In a small outrunner motor, one piece carries the magnets round the stator and closes their magnetic circuit. Origin: the rotor cap's shoulder on the axis; the motor's base lies below.

- The cap has a spigot of 25.74 mm, 1.5 mm long, and a shoulder 27.7 mm across.
- Fourteen magnets, 4 mm wide, 12 mm high and 1.6 mm thick, are glued inside on a 25.66 mm circle. They start at z = -1.5. The field in their air gap is about 1 T.
- The fixed base's upper face is at z = -16.3 and must not be touched.
- Balancing putty is stuck inside, below the magnets.
- Speed is 11,100 rpm; torque is 0.11 N m, passed to the cap.
- Indoor air, but no rust is accepted.
- 2,000 a year.

The magnets' flux has to return through this wall, which rules out aluminium. Mild steel S235 tube is cheap and magnetic. Bore and outside are turned in one chucking, so that they run true together, and the ring is plated against rust.

The bore is 25.7 mm: 0.04 mm tighter than the cap's spigot, and 0.02 mm of glue line round the magnets. The outside matches the cap at 27.7 mm.

That leaves a 1 mm wall. Half of each magnet's flux, 2 mm x 1 T, turns along it, so the steel works near 2 T. This is close to saturation and some field will leak, but the rotor stays light and flush.

A length of 15.7 mm leaves 2.2 mm below the magnets for putty and 0.6 mm of air above the base. Chamfers of 0.2 mm ease the cap in.

The part in OpenSCAD (millimetres):

```openscad
// Rotor ring. z = 0 is its lower end, 15.7 mm below the cap's shoulder.

$fn = 96;

MOTOR_D = 27.7;
RING_H = 15.7;
RING_BORE = 25.7;
RING_EDGE = 0.2;

module ring() {
    ri = RING_BORE / 2;
    ro = MOTOR_D / 2;

    rotate_extrude()
        polygon([
            [ri + RING_EDGE, 0],
            [ro - RING_EDGE, 0],
            [ro, RING_EDGE],
            [ro, RING_H - RING_EDGE],
            [ro - RING_EDGE, RING_H],
            [ri + RING_EDGE, RING_H],
            [ri, RING_H - RING_EDGE],
            [ri, RING_EDGE]
        ]);
}

ring();
```
